Datum: the elbow's axis, and the shoulder where its hollow spindle steps down to 50 mm for the last 32 mm.
- Job: brake disc of the forearm, and a second hold on it should the bearing nut come off.
- Spindle end: bore 38 mm, with four 10.2 mm cross holes 22 mm below the shoulder.
- Parking caliper: for a 10 mm disc right under the shoulder; 3.5 kN on each face, 70 mm from the axis, 170 N m. Its throat has a radius of 82 mm.
- Friction puck: 14 mm across, pressed on the top face 72.5 mm from the axis.
- Second hold: 1.5 kN, the weight of the loaded forearm, taken as an upward pull. The weight itself rests on the elbow's upper bearing; nut and disc keep the spindle from lifting out.
- Needed: 40 a year.

The puck reaches out to 79.5 mm, so the disc is 160 mm across with a 0.5 mm edge chamfer: full support for the puck, and 2 mm clear of the caliper's throat. The flange is 10 mm thick for the caliper.

A flange alone couldn't hold the spindle, so a hub 78 mm across runs down the whole 32 mm. Four radial M10 threads in it take set screws that pass through the spindle's wall. Torque and upward pull then go through steel in shear and don't rely on clamping: 170 N m at 25 mm is 1.7 kN a screw. The screws have nothing to tighten against, so they go in with medium thread locker; dry, they could work out, or inward to the hoses in the spindle's bore. The hub's size lets 20 mm screws reach from the spindle's bore to flush with the outside, so no screw sticks out near the hoses.

It is turned from an S355 billet, which keeps track and bore true to each other. The threads are tapped in a jig so that they meet the spindle's holes. It is zinc plated, except on the track.

The part in CadQuery (millimetres):

```python
"""Elbow disc. Brake disc and retaining collar."""

import cadquery as cq

EDGE = 0.5
ELBOW_END_D = 50
DRUM_D = 160
DRUM_T = 10
DRUM_HUB = 78
DRUM_L = 32
DRUM_SCREW = 22

bore = ELBOW_END_D + 0.1
disc = (
    cq.Workplane("XY")
    .circle(DRUM_D / 2)
    .extrude(-DRUM_T)
    .edges("%CIRCLE")
    .chamfer(EDGE)
    .faces("<Z")
    .workplane()
    .circle(DRUM_HUB / 2)
    .extrude(DRUM_L - DRUM_T)
    .faces("<Z")
    .edges()
    .chamfer(EDGE)
    .faces("<Z")
    .workplane()
    .hole(bore)
    .edges(cq.selectors.RadiusNthSelector(0))
    .chamfer(EDGE)
)
for plane in ("YZ", "XZ"):
    screw = cq.Workplane(plane, origin=(0, 0, -DRUM_SCREW)).circle(10 / 2).extrude(DRUM_HUB, both=True)
    disc = disc.cut(screw)

result = disc
```
